A mobile welding table needs its work surface, 3,000 a year, at least 800 x 400 mm, to carry 2,650 N spread over it, 200 A of return current, and hot spatter. With the datum at the centre of the plane of the four legs' upper ends, the legs are 50 mm angles with outer faces at x = ±454.5 and y = ±227 mm, upper outer edges bevelled 2.5 mm, and a 9 mm hole in each face, 26 mm from the corner and 18 mm down; three ribs, 3 mm thick, 453 mm long and 30 mm deep, run across underneath at x = 0 and ±127 mm. Single 16 mm pins and clamp posts must fit at points no more than 75 mm apart, with 25 mm clear round each axis below, and slide at least 100 mm in both directions at two opposite corners.

The surface must conduct and shrug off spatter, so I use 3 mm S235 sheet, zinc plated. With the ribs below, it needs no thick plate. Four edges fold down outside the legs, which makes it 915 x 460 mm. They are 33 mm deep, level with the ribs' lower edges, and leave 7.5 mm of metal under each bolt hole.

Holes of 16.2 mm give a 16 mm pin 0.2 mm of play. A 63.5 mm grid puts each rib midway between columns, 30.25 mm from the nearest centres; a 50 mm grid would leave 23.5 mm, too little for the nuts. Fourteen columns by seven rows fit. Four slots of the same width, in square pairs at opposite corners, replace 14 holes and let a pin slide 127 or 190 mm.

A turret press makes each of the 84 holes in one hit of the same round punch. The corners stay open, since the legs tie the flanges together.

The model, in CadQuery:

```python
"""Top. Its upper face is at z = 0, so the legs' upper ends, the brief's datum, are at z = -3."""

import math

import cadquery as cq

LENGTH = 915
WIDTH = 460
TOP_T, TOP_FLANGE = 3, 33
CORNER_GAP = 0.3  # the corners stay open: the legs tie the flanges together
FIXTURE_D = 16.2  # for single 16 mm pins and clamps nutted from below; not for two-pin stops on a 50 grid, or bolts for 12 mm plate
PITCH, COLUMNS, ROWS = 63.5, 14, 7
LONG_SLOT, SHORT_SLOT = 4, 3  # places of the grid that each slot takes up
TOP_BOLT_DROP = 21
BOLT_HOLE = 9  # ISO 273 medium, for M8
BOLT_GAUGE = 26  # from the heel of the angle; a socket spanner on one nut passes the other bolt's tip
HEEL_X, HEEL_Y = LENGTH / 2 - TOP_T, WIDTH / 2 - TOP_T
BOLT_X, BOLT_Y = HEEL_X - BOLT_GAUGE, HEEL_Y - BOLT_GAUGE


def grid(column, row):
    return (column - (COLUMNS - 1) / 2) * PITCH, (row - (ROWS - 1) / 2) * PITCH


SLOT_PLACES = [[(c, 0) for c in range(LONG_SLOT)], [(0, 1 + r) for r in range(SHORT_SLOT)]]
SLOT_PLACES += [[(COLUMNS - 1 - c, ROWS - 1 - r) for c, r in slot] for slot in SLOT_PLACES]
SLOTS = [(grid(*slot[0]), grid(*slot[-1])) for slot in SLOT_PLACES]
HOLE_PLACES = [(c, r) for r in range(ROWS) for c in range(COLUMNS) if not any((c, r) in slot for slot in SLOT_PLACES)]


def channel(plane, across, depth, t, half_length):
    """A sheet with two opposite edges folded down, along the normal of the plane."""
    fold = 2 * t
    side = across / 2
    return (
        cq.Workplane(plane)
        .moveTo(side, -depth)
        .lineTo(side, -fold)
        .tangentArcPoint((side - fold, 0), relative=False)
        .lineTo(fold - side, 0)
        .tangentArcPoint((-side, -fold), relative=False)
        .lineTo(-side, -depth)
        .lineTo(t - side, -depth)
        .lineTo(t - side, -fold)
        .tangentArcPoint((fold - side, -t), relative=False)
        .lineTo(side - fold, -t)
        .tangentArcPoint((side - t, -fold), relative=False)
        .lineTo(side - t, -depth)
        .close()
        .extrude(half_length, both=True)
    )


def tray(length, width, depth, t, bolt_drop, relief):
    """A sheet with its face at z = 0 and four edges folded down on a radius of t. Each flange ends relief short of the corner, and has two bolt holes."""
    fold = 2 * t
    end, ear = max(fold, relief), fold - relief
    part = channel("YZ", width, depth, t, length / 2 - end).union(channel("XZ", length, depth, t, width / 2 - end))
    if ear > 0:  # below the folds, the flanges run on toward the corner
        below = cq.Workplane("XY").workplane(offset=-fold)
        part = part.union(below.rarray(length - 2 * fold + ear, width - t, 2, 2).rect(ear, t).extrude(fold - depth))
        below = cq.Workplane("XY").workplane(offset=-fold)
        part = part.union(below.rarray(length - t, width - 2 * fold + ear, 2, 2).rect(t, ear).extrude(fold - depth))
    else:  # the face is cut across the corner, from fold to fold
        face = cq.Workplane("XY").rect(length - 2 * fold, width - 2 * fold).extrude(-t)
        part = part.union(face.edges("|Z").chamfer(relief - fold))
    for plane, place in (("YZ", BOLT_Y), ("XZ", BOLT_X)):
        part = part.cut(
            cq.Workplane(plane)
            .pushPoints([(-place, -bolt_drop), (place, -bolt_drop)])
            .circle(BOLT_HOLE / 2)
            .extrude(length, both=True)
        )
    return part


top = tray(LENGTH, WIDTH, TOP_FLANGE, TOP_T, TOP_BOLT_DROP, TOP_T + CORNER_GAP)
top = top.cut(
    cq.Workplane("XY")
    .pushPoints([grid(*place) for place in HOLE_PLACES])
    .circle(FIXTURE_D / 2)
    .extrude(-TOP_T)
)
for (x0, y0), (x1, y1) in SLOTS:
    top = top.cut(
        cq.Workplane("XY")
        .center((x0 + x1) / 2, (y0 + y1) / 2)
        .slot2D(math.hypot(x1 - x0, y1 - y0) + FIXTURE_D, FIXTURE_D, math.degrees(math.atan2(y1 - y0, x1 - x0)))
        .extrude(-TOP_T)
    )

result = top
```
